A folding handle on top of a cleaning robot holds a touchscreen. Its upper half is settled; we need the lower half, 1,500 a year.

Datum: the hinge axis at the robot's centre; x forward, z up. The halves meet at z -4. The outline there is 200 mm long, from x -17 to -217, and 410 wide, with a rounded rear end. Six bosses for 4.2 mm tapping screws lie at x -182 (±128), and x -97 and -34 (±126). Two finger slots pass through, between x -156 and -43, from about 140 to 176 mm each side.

Two painted steel arms, cut from 3 mm sheet, lie inside at ±115.2 mm. They run from the hinge to x -172 with their lower edge at z -18, and carry up to 21.7 N m each. Folded, the handle stands on 7 mm feet over a deck at z -28. A stop button, 30 mm across, stands at x -215, z -40 and points backward, 35 degrees above level. Wet hands.

Deck and feet leave z -21 for the underside, so the tray is 17 mm deep. With a 3 mm wall its floor lies at z -18, exactly under the arms. PC-ABS, injection moulded, gives the curved rim, wells and slots in one piece.

Each arm is bonded into two forks, 92 mm apart. A fork is a pair of 24 mm long fins with a 3.6 mm gap, 7 mm high and slightly tapered to leave the mould. The forks hold the arm upright, while floor and upper half take its load. Slots in the front wall let the arms out to the hinge. The sheet may be 0.2 mm over and paint adds about 0.15 mm, so an arm can measure 3.35 mm. A gap of 3.1 mm would be 0.25 mm too tight for it; 3.6 mm leaves 0.25 mm for the glue.

The screws come from below. Tapered wells hide their heads and bring the wall up to the bosses. The finger slots widen downward, so fingertips find a flared edge.

The underside slopes up to the rear edge and so passes 6 mm from the stop button, which stays free with the handle folded. The program's 42 mm cut about the button's axis only guards that room; it takes nothing off the tray.

CAD program (CadQuery, mm):

```python
"""Handle tray. X forward, Z up; the hinge axis, the brief's datum, lies here at x 22, z 638."""

import math
import cadquery as cq

SIDES = (-1, 1)  # right, left
CLEAR = {3: 3.4, 4: 4.5, 5: 5.5, 6: 6.6, 8: 9}  # clearance holes by thread
WALL = 3
DRAFT = math.tan(math.radians(1))
STOP_AT = (-193, 0, 598)
STOP_TILT = 35
HANDLE_ARM_Y = 115.2
HANDLE_ARM_X = -150
PANEL = (5, -195, 205, 30, 3.4)  # straight edge, far end, half width, corner radius, fullness
PANEL_Z = (617, 634)
GRIP = [(-134, 140, 13), (-21, 140, 12), (-21, 176, 12), (-134, 168, 14)]
PANEL_SCREWS = [(x, s * y) for x, y in ((-160, 128), (-75, 126), (-12, 126)) for s in SIDES]
SHEET = 3


def outline(points, z):
    """A closed outline at one height through corners (x, y, radius)."""
    corners = [cq.Vector(x, y) for x, y, r in points]
    path = cq.Workplane("XY", origin=(0, 0, z))
    for k, c in enumerate(corners):
        a = (corners[k - 1] - c).normalized()
        b = (corners[(k + 1) % len(corners)] - c).normalized()
        r, half = points[k][2], math.acos(a.dot(b)) / 2
        start = c + a * (r / math.tan(half))
        middle = c + (a + b).normalized() * (r / math.sin(half) - r)
        end = c + b * (r / math.tan(half))
        path = path.lineTo(start.x, start.y) if k else path.moveTo(start.x, start.y)
        path = path.threePointArc((middle.x, middle.y), (end.x, end.y))
    return path.close().val()


def oblong(w, h, r, at, z):
    return outline([(at[0] + sx * w / 2, at[1] + sy * h / 2, r) for sx, sy in ((-1, -1), (1, -1), (1, 1), (-1, 1))], z)


def grown(points, by):
    """An anticlockwise outline's corners, moved outward; radii follow."""
    p = [cq.Vector(x, y) for x, y, r in points]
    up = cq.Vector(0, 0, 1)
    out = []
    for k, q in enumerate(p):
        a = (q - p[k - 1]).normalized().cross(up)
        b = (p[(k + 1) % len(p)] - q).normalized().cross(up)
        moved = q + (a + b) * (by / (1 + a.dot(b)))
        out.append((moved.x, moved.y, points[k][2] + by))
    return out


def through(*wires):
    return cq.Workplane(obj=cq.Solid.makeLoft(list(wires), True))


def superellipse(angle, n):
    c, s = math.cos(math.radians(angle)), math.sin(math.radians(angle))
    r = (abs(c) ** n + abs(s) ** n) ** (-1 / n)
    return r * c, r * s


def leaf(z, i):
    """The plan of the tray at one height: straight at the hinge, round at the far end."""
    near, far, half, r, n = PANEL
    x = near - r
    bow = [superellipse(a, n) for a in range(-90, 91, 10)]
    bow = [(x + u * (far - x + i), v * (half - i)) for u, v in bow]
    diagonal = (r - i) * math.sqrt(0.5)
    return (
        cq.Workplane("XY", origin=(0, 0, z))
        .spline(bow, tangents=[(-1, 0), (1, 0)], parameters=list(range(len(bow))))
        .threePointArc((x + diagonal, half - r + diagonal), (near - i, half - r))
        .lineTo(near - i, r - half)
        .threePointArc((x + diagonal, r - half - diagonal), (x, i - half))
        .close()
        .val()
    )


def grip_slot(rows):
    """Rows are z and how much wider than at its waist the slot is."""
    return through(*(outline(grown(GRIP, wide), z) for z, wide in rows))


def panel_tray_body(i):
    low, high = PANEL_Z[0] + i, PANEL_Z[1] + i
    body = through(*(leaf(z, inset + i) for z, inset in ((low, 13 - i / 2), (low + 4, 6), (low + 10 - i / 2, 1.5), (high, 0))))
    slot = grip_slot([(low - 1, 4 + i), (low + 5, 1 + i), (high + 1, i)])
    body = body.cut(slot).cut(slot.mirror("XZ"))
    for x, y in PANEL_SCREWS:
        r = (9 + 1.4 * i) / 2
        body = body.cut(cq.Workplane(obj=cq.Solid.makeCone(
            r, r + DRAFT * 25, 25, cq.Vector(x, y, PANEL_Z[1] - WALL + i), cq.Vector(0, 0, -1))))
    tilt = math.radians(STOP_TILT)
    stop = cq.Solid.makeCylinder(21 + i, 26 + i, cq.Vector(*STOP_AT), cq.Vector(-math.cos(tilt), 0, math.sin(tilt)))
    return body.cut(cq.Workplane(obj=stop))  # guards the room round the stop button; the sloping rear edge already clears it


tray = panel_tray_body(0).cut(panel_tray_body(WALL))
tray = tray.cut(
    cq.Workplane("XY", origin=(0, 0, PANEL_Z[1] - WALL - 1))
    .pushPoints(PANEL_SCREWS)
    .circle(CLEAR[4] / 2)
    .extrude(WALL + 2)
)

# Where the handle's steel arms pass a wall
for s in SIDES:
    tray = tray.cut(
        cq.Workplane("XY", origin=(PANEL[0] - 8, s * HANDLE_ARM_Y, PANEL_Z[0] + WALL))
        .rect(18, SHEET + 0.9)
        .workplane(offset=PANEL_Z[1] + 1 - PANEL_Z[0] - WALL)
        .rect(18 + 0.5, SHEET + 0.9 + 0.5)
        .loft(ruled=True)
    )

# forks for the steel arms, with room for paint and glue
for x in (HANDLE_ARM_X + 16, -42):
    for s in SIDES:
        for side in SIDES:
            at = (x, side * (HANDLE_ARM_Y + s * (SHEET / 2 + 1.2)))
            tray = tray.union(through(*(
                oblong(24 - d, 1.8 - d, 0.4, at, PANEL_Z[0] + z) for z, d in ((WALL - 1, 0), (WALL + 7, 0.2)))))

result = tray
```
